This plate closes the top of a delivery robot's cabinet frame, ties its two side walls together and carries the electronics, two door locks on its underside and the plastic cap. With x across and y rearward from the cabinet's middle, the walls' inner faces are at x ±197, with M4 screws at y ±46 and ±88, 13 mm above the plate's underside; the cap's legs stand at (±174, −150), (±166, 0) and (±166, 160), the locks take M4 screws at x ±36 and ±60, y −204, and a rear brace meets the plate at (±28, 233). M4 screws also hold the front shell's lugs at (±100, −226), the camera's bracket at (±18, −200) and the display computer at (±60, −122) and (±60, −78); the door board stands on M3 standoffs at (±59, −6) and (±59, 66), and the leads of lamps and speakers pass through the plate at (±100, 225). Door drives reach to 11 mm below it, cables rise along both walls, a camera hood 62 mm wide dips in ahead of y −240, and a blow of 200 N on the stop button lands at (±48, 209); 1,500 a year, as light as possible.

Laser-cut and folded DC01 suits 1,500 a year without a press tool. The sheet is 2 mm.

Four tabs, 18 mm high, join it to the side walls. They fold up, because only 11 mm are free below. Each takes two M4 clinch nuts, since 2 mm of steel is too thin to tap.

Notches at the middle and rear of each side let the cables past, between and behind the tabs. A 76 mm wide notch at the front clears the camera hood.

The cap's legs land near the plate's edge, at most some 65 mm from the side walls, so their load bends the sheet little. A blow on the stop button lands beside the brace, which holds the plate up there. That leaves the outer fields lightly loaded, and four windows of 70 × 110 mm save weight. The powder coat leaves the nuts' seats bare.

The part in CadQuery (millimetres):

```python
"""Roof plate. Heights count from the ground: its underside is z = 906."""

from math import asin, cos, degrees, radians, sin
import cadquery as cq

HALF_W, HALF_L, CORNER_R, SIDE_Y = 206, 255.5, 140, 108
SHEET = 2
CLEAR = {3: 3.4, 4: 4.5, 5: 5.5, 6: 6.6}  # clearance holes by screw size
LOOSE = 5.2  # for M4, where a large moulding's shrinkage must be taken up
CLINCH = {3: 4.2, 4: 5.4, 6: 8.7}  # holes of the clinch nuts that stand wherever sheet is thinner than its screw
TIER = 304
POST_Y = 130
COMPUTER_HOLES = (120, 44)
DISPLAY_COMPUTER_Y = -100
DOOR_BOARD = (130, 84)
DOOR_BOARD_Y = 30
BOARD_MARGIN = 6
STANDOFF_D = 4.2
SHELL_WALL = 4.7
LUG_X = 100
LUG_Y = -226
FRAME_X = 197
TAB_GAP = 60
LINER_Z = 300
LINER_BACK = 215
ROOF_Z = LINER_Z + 2 * TIER - SHEET
ROOF_TOP = ROOF_Z + SHEET
TAB_SCREW_Y, TAB_SCREW_UP, TAB_H = (-88, -46, 46, 88), 11, 18
BRACE_SCREWS = [(-28, 233), (28, 233)]
LAMP_X = 100
CAP_SCREWS = [(s * x, y) for s in (-1, 1) for x, y in ((174, -150), (166, 0), (166, 160))]  # for the cap's legs; driven from below
LOCK_SCREWS = [(36, -204), (60, -204)]
SIDES = (-1, 1)


def end_radius():
    rise = HALF_L - SIDE_Y - CORNER_R
    return CORNER_R + ((HALF_W - CORNER_R) ** 2 + rise**2) / (2 * rise)


def blend_angle():
    """Where the bowed end runs into the corner, from straight ahead."""
    return degrees(asin((HALF_W - CORNER_R) / (end_radius() - CORNER_R)))


def swung(centre, r, angle):
    """A point r from a centre, at an angle from straight ahead toward the right."""
    return (centre[0] + r * sin(radians(angle)), centre[1] - r * cos(radians(angle)))


def on_corner(angle, inset=0.0):
    return swung((HALF_W - CORNER_R, -SIDE_Y), CORNER_R - inset, angle)


def plan(inset=0.0, z=0.0):
    """The body's outline, set in by inset, as a closed wire at height z."""
    (ax, ay), (bx, by), (cx, cy) = [on_corner(a, inset) for a in (blend_angle(), 45, 90)]
    return (
        cq.Workplane("XY", origin=(0, 0, z))
        .moveTo(-ax, ay)
        .threePointArc((0, inset - HALF_L), (ax, ay))
        .threePointArc((bx, by), (cx, cy))
        .lineTo(cx, -cy)
        .threePointArc((bx, -by), (ax, -ay))
        .threePointArc((0, HALF_L - inset), (-ax, -ay))
        .threePointArc((-bx, -by), (-cx, -cy))
        .lineTo(-cx, cy)
        .threePointArc((-bx, by), (-ax, ay))
        .close()
    )


def windows(points, w, l, r):
    """Rounded rectangular openings in the sheet, as one cutter."""
    return (
        cq.Workplane("XY", origin=(0, 0, ROOF_Z))
        .pushPoints(points)
        .rect(w, l)
        .extrude(SHEET)
        .edges("|Z")
        .fillet(r)
    )


def grid(w, l, x=0.0, y=0.0):
    return [(x + sx * w / 2, y + sy * l / 2) for sx in SIDES for sy in SIDES]


def board_holes(size, y=0.0):
    return grid(size[0] - 2 * BOARD_MARGIN, size[1] - 2 * BOARD_MARGIN, y=y)


def both(*points):
    """Points of the right side, after their images on the left."""
    return [(s * x, y) for s in SIDES for x, y in points]


LUGS = [(s * LUG_X, LUG_Y) for s in SIDES]
EYE_FOOT = [(s * 18, -200) for s in SIDES]


def frame_plate(z, t):
    """A level plate with two tabs bent up on each side; cables pass between and behind the tabs."""
    root, first, last = FRAME_X - 2 * t, TAB_GAP / 2, SIDE_Y - 5
    plate = (
        plan(SHELL_WALL + 1, z)
        .extrude(t)
        .pushPoints(both((root + 20, 0)))
        .rect(40, 2 * SIDE_Y + 4)
        .cutBlind(t)
        .cut(windows(both((HALF_W, 0), (HALF_W, POST_Y + 8)), 52, 2 * first - 4, 4))
        .pushPoints(both((HALF_W, SIDE_Y + 4)))
        .rect(52, 14)
        .cutBlind(t)
    )

    # a square bend of inside radius t and its flange
    bend_z, k = z + 2 * t, cos(radians(45))
    tab = (
        cq.Workplane("XZ", origin=(0, first, 0))
        .moveTo(root, z)
        .threePointArc((root + 2 * t * k, bend_z - 2 * t * k), (FRAME_X, bend_z))
        .lineTo(FRAME_X, z + t + TAB_H)
        .lineTo(FRAME_X - t, z + t + TAB_H)
        .lineTo(FRAME_X - t, bend_z)
        .threePointArc((root + t * k, bend_z - t * k), (root, z + t))
        .close()
        .extrude(first - last)
    )
    right = tab.union(tab.mirror("XZ"))
    screws = (
        cq.Workplane("YZ")
        .pushPoints([(y, z + t + TAB_SCREW_UP) for y in TAB_SCREW_Y])
        .circle(CLINCH[4] / 2)
        .extrude(HALF_W, both=True)
    )
    return plate.union(right).union(right.mirror("YZ")).cut(screws)


result = (
    frame_plate(ROOF_Z, SHEET)
    .cut(windows([(0, -HALF_L)], 76, 48, 4))  # clears the camera hood
    .cut(windows(both((112, -12), (112, 116)), 70, 110, 15))  # lightening windows
    .pushPoints(both((LAMP_X, LINER_BACK + 10)))  # lamp leads
    .circle(7)
    .cutBlind(SHEET)
    .pushPoints(both(*LOCK_SCREWS))
    .circle(CLEAR[4] / 2)
    .cutBlind(SHEET)
    .pushPoints(CAP_SCREWS)
    .circle(LOOSE / 2)
    .cutBlind(SHEET)
    .pushPoints(board_holes(DOOR_BOARD, DOOR_BOARD_Y))
    .circle(STANDOFF_D / 2)
    .cutBlind(SHEET)
    .pushPoints(LUGS + BRACE_SCREWS + EYE_FOOT + grid(*COMPUTER_HOLES, y=DISPLAY_COMPUTER_Y))
    .circle(CLINCH[4] / 2)
    .cutBlind(SHEET)
)
```
